Tools bolt to the last turning part of a robot's wrist: they need a 50 mm locating bore, eight M4 threads on a 64 mm circle and a 4 mm dowel midway between two of them, on a face 17 mm ahead of a 70 x 86 x 8 mm crossed roller bearing. Behind, a gear with a 70 mm journal fills the bearing's bore up to 5 mm from its front face and offers four M4 threads on a 61 mm circle, and a lip seal for a 75 mm shaft runs 2.5 to 8.5 mm ahead of the bearing, in a fixed ring that ends at 9 mm. The load is up to 65 N m of tilt and 33 N m of torque, with coolant about. Zero must be visible from the side, and the yearly number is 3,000.

Bearing seat, seal track and tool bore all have to run true, so this is a turned ring with ground seats. 42CrMo4 gives the M4 threads strength for frequent tool changes and gives the seal a harder track than aluminium would.

A 70.01 mm journal enters the bearing by 4.8 mm and stops 0.2 mm short of the gear. Four M4 screws therefore clamp the bearing's inner ring between the two shoulders. With 6 kN each, they hold 4 x 6 kN x 0.12 x 36 mm = 104 N m by friction at the shoulders' mean radius, against 33 needed.

The body is 75 mm across, as the seal asks, with the 50 mm bore right through, so tool lines can pass. The clamp screws sit midway between tool threads, with their heads in 5 mm deep counterbores. The dowel hole takes another of these middle places. A 2 mm mark drilled in the rim, 12 mm ahead of the bearing, stays visible beyond the fixed ring.

The seal goes on from the front, lip first, over a thin fitting sleeve, tapered from 76 down to 70 mm, that covers both the front edge and the mark. On the bare edge the lip could be cut or folded: the 0.4 mm chamfer takes 0.8 mm off the diameter, where a lip seal of this size needs a lead-in that takes off 4.5 mm. Such a taper on the flange itself would leave only 0.75 mm of wall beside the counterbores. The sleeve reaches 7 mm back over the rim, 1 mm past the mark, so the lip has left it before the seal is home. Whoever renews the seal needs the sleeve again.

The part in CadQuery (millimetres):

```python
"""Tool flange. z points to the tool, and the bearing's front face lies at z = 58."""

import cadquery as cq

FLANGE_L = 75
PITCH = {3: 0.5, 4: 0.7, 5: 0.8, 6: 1, 8: 1.25, 10: 1.5, 16: 2}  # ISO 261 coarse
CLEAR = {3: 3.4, 4: 4.5, 5: 5.5, 6: 6.6, 8: 9, 10: 11, 16: 18}  # ISO 273
SINK = {3: 6, 4: 8, 5: 10, 6: 11, 8: 15, 10: 18}
K5 = 0.01
EDGE = 0.4
MARK = (2, 1.5)  # diameter, depth

HOLLOW = 50  # the clear way for tool lines through J4 and J6
HOUSING_END = 58
FLANGE_START = 53.2
FLANGE_D = 75
SEAT_D = 70 + K5
TOOL_CIRCLE, TOOL_DOWEL_ANGLE = 64, 67.5

# The lip seal goes on over a tapered fitting sleeve, as a full lead-in would thin the wall beside the counterbores
flange = (
    cq.Workplane("XY", origin=(0, 0, HOUSING_END))
    .circle(FLANGE_D / 2)
    .extrude(FLANGE_L - HOUSING_END)
    .faces("<Z").edges().chamfer(EDGE)
    .faces("<Z").workplane(origin=(0, 0, HOUSING_END))
    .circle(SEAT_D / 2)
    .extrude(HOUSING_END - FLANGE_START)
    .faces(">Z").workplane(origin=(0, 0, FLANGE_L))
    .hole(HOLLOW)
    .faces("<Z or >Z").edges().chamfer(EDGE)
)

# Flange screws
flange = (
    flange.faces(">Z").workplane(origin=(0, 0, FLANGE_L))
    .polarArray(61 / 2, 22.5, 360, 4)
    .cboreHole(CLEAR[4], SINK[4], 5)
)

# Tool taps: the thread, and the core drilled two pitches deeper
flange = (
    flange.faces(">Z").workplane(origin=(0, 0, FLANGE_L))
    .polarArray(TOOL_CIRCLE / 2, 0, 360, 8)
    .cboreHole(4 - PITCH[4], 4, 10, depth=10 + 2 * PITCH[4])
)

# Tool dowel: reamed, and drilled 1 mm deeper
flange = (
    flange.faces(">Z").workplane(origin=(0, 0, FLANGE_L))
    .polarArray(TOOL_CIRCLE / 2, TOOL_DOWEL_ANGLE, 360, 1)
    .cboreHole(4 - 0.2, 4, 7, depth=7 + 1)
)

# Zero mark
mark = (
    cq.Workplane("XZ", origin=(0, -FLANGE_D / 2, 70))
    .circle(MARK[0] / 2)
    .extrude(-MARK[1])
)

result = flange.cut(mark)
```
